Pushrods with 1 mm wire ends hook onto this lever, which a wing servo swings 60° each way. 3,000 a year, at low cost.

The servo's face is the datum. Its steel shaft has a 21-tooth spline, 4.98 mm over the tips and 4.50 mm at the roots, with teeth 0.52 mm wide at the root and 60° between flanks, from 0.7 to 3.3 mm above the face. An M2 thread in its end takes a pan-head screw, head 4 mm wide and 1.6 mm high. Nothing may stand above 6.5 mm or reach beyond 14.5 mm from the axis.

The main hook point is 11 mm out and sees 71 N for moments, 18 N lasting, both doubled at full swing. Add two shorter radii for small throws at reduced torque. Whichever tooth the shaft stops on, the user must be able to set a lever arm within 2.5° of neutral. Expect -10 to 65 °C.

One arm on 21 teeth can only be set in 17.1° steps. Four arms at 90° each land a quarter tooth apart, so the steps become 4.3° and the error at most 2.15°.

Acetal moulds cheaply at this volume and runs well on wire ends. The horn parts at the back of the arms, with 1° of draft. Arms are 1.8 mm thick and taper outward; at the peak, 71 N x 7 mm bends a 7.1 x 1.8 mm section near the hub to about 33 MPa. At full swing the wire also pulls along the arm with 142 x cos 30° = 123 N, which adds 123 / (7.1 x 1.8) = 10 MPa. The 43 MPa in all is close to acetal's yield at 65 °C, so the arm needs testing there, hot and at full swing. Each arm has 1.1 mm holes at 5.8, 8.4 and 11 mm. The wire presses the outer one with 71 / (1 x 1.8) = 39 MPa; the 79 MPa at full swing needs testing.

The hub takes 2.4 mm of the spline, with about 0.9 mm of wall outside the tips. A 4.3 mm recess seats the screw 4.1 mm above the servo's face, so its head ends at 5.7 mm.

CAD program (CadQuery, mm):

```python
"""Horn. Z runs outward along the shaft; the servo's face lies at Z = COVER_H, 10.4 mm above the origin."""

import math
import cadquery as cq

COVER_H = 10.4
SPLINE_TEETH = 21
SPLINE_TIP_D = 4.98
SPLINE_ROOT_D = 4.5
SPLINE_BASE = 0.52
SPLINE_FLANK = 30
SPLINE_TOP = COVER_H + 3.3
HORN_REACH = 13.1
HORN_TIP_R = 2.1
HORN_TAPER = 11.5
HORN_BLEND_R = 1.2
HORN_T = 1.8
HORN_EDGE_R = 0.4
HORN_FACE = COVER_H + 5
HORN_HOLES = (5.8, 8.4, 11)
HORN_HOLE_D = 1.1
HORN_RING_D = 5.6
HORN_RING_H = 0.2
HORN_RECESS_D = 4.3
HORN_SEAT = SPLINE_TOP + 0.8
HUB_D = 6.8
HUB_Z = COVER_H + 0.9
HUB_BLEND_R = 0.5
DRAFT = 1
HORN_SCREW_CLEAR = 2.2


def polar(r, angle):
    return (r * math.cos(math.radians(angle)), r * math.sin(math.radians(angle)))


def spline_corners(first):
    """The 21-tooth spline, on the shaft and in the horn, with its first tooth at that angle."""
    root, tip = SPLINE_ROOT_D / 2, SPLINE_TIP_D / 2
    crest = SPLINE_BASE - 2 * (tip - root) * math.tan(math.radians(SPLINE_FLANK))
    tooth = [(root, -SPLINE_BASE), (tip, -crest), (tip, crest), (root, SPLINE_BASE)]
    return [polar(r, first + n * 360 / SPLINE_TEETH + math.degrees(w / 2 / r)) for n in range(SPLINE_TEETH) for r, w in tooth]


def horn_outline(z):
    """Four tapered arms with round tips."""
    centre = HORN_REACH - HORN_TIP_R
    dx, dy = polar(HORN_TIP_R, 90 - HORN_TAPER)
    slope = math.tan(math.radians(HORN_TAPER))
    root = (dy + (centre + dx) * slope) / (1 + slope)

    # Blend between neighbouring arms: its end on the flank and its middle on the diagonal
    half = math.radians(45 + HORN_TAPER)
    along, down = polar(HORN_BLEND_R / math.tan(half), HORN_TAPER)
    bx, by = root + along, root - down
    middle = root * math.sqrt(2) + HORN_BLEND_R / math.sin(half) - HORN_BLEND_R

    def turn(x, y, angle):
        return polar(math.hypot(x, y), angle + math.degrees(math.atan2(y, x)))

    outline = cq.Workplane("XY", origin=(0, 0, z)).moveTo(bx, -by)
    for angle in (0, 90, 180, 270):
        outline = (
            outline.lineTo(*turn(centre + dx, -dy, angle))
            .threePointArc(turn(HORN_REACH, 0, angle), turn(centre + dx, dy, angle))
            .lineTo(*turn(bx, by, angle))
            .threePointArc(polar(middle, angle + 45), turn(by, bx, angle))
        )
    return outline.close()


back = HORN_FACE - HORN_T
horn = horn_outline(back).extrude(HORN_T, taper=DRAFT).faces(">Z").edges().fillet(HORN_EDGE_R)

hub_end_r = HUB_D / 2 - (back - HUB_Z) * math.tan(math.radians(DRAFT))
hub = (
    cq.Workplane("XZ")
    .polyline([(0, HUB_Z), (hub_end_r, HUB_Z), (HUB_D / 2, back), (0, back)])
    .close()
    .revolve(360, (0, 0), (0, 1))
)
hub_box = HUB_D / 2 + 0.1
horn = (
    horn.union(hub)
    .edges(cq.selectors.BoxSelector((-hub_box, -hub_box, back - 0.1), (hub_box, hub_box, back + 0.1), boundingbox=True))
    .fillet(HUB_BLEND_R)
)

# The ring is rooted in the plate, down to the screw's seat
ring_r = HORN_RING_D / 2
ring_top = HORN_FACE + HORN_RING_H
ring = (
    cq.Workplane("XZ")
    .polyline([(0, HORN_SEAT), (ring_r, HORN_SEAT), (ring_r, HORN_FACE), (ring_r - HORN_RING_H, ring_top), (0, ring_top)])
    .close()
    .revolve(360, (0, 0), (0, 1))
)
horn = (
    horn.union(ring)
    .faces(">Z")
    .workplane(origin=(0, 0, 0))
    .cboreHole(HORN_SCREW_CLEAR, HORN_RECESS_D, ring_top - HORN_SEAT)
)

# Socket for the 21-tooth, 5 mm servo spline
socket = cq.Workplane("XY", origin=(0, 0, HUB_Z)).polyline(spline_corners(90)).close().extrude(SPLINE_TOP - HUB_Z)
horn = horn.cut(socket)

horn = (
    horn.faces(">Z")
    .workplane(origin=(0, 0, 0))
    .pushPoints([polar(r, angle) for angle in (0, 90, 180, 270) for r in HORN_HOLES])
    .hole(HORN_HOLE_D)
)

result = horn
```
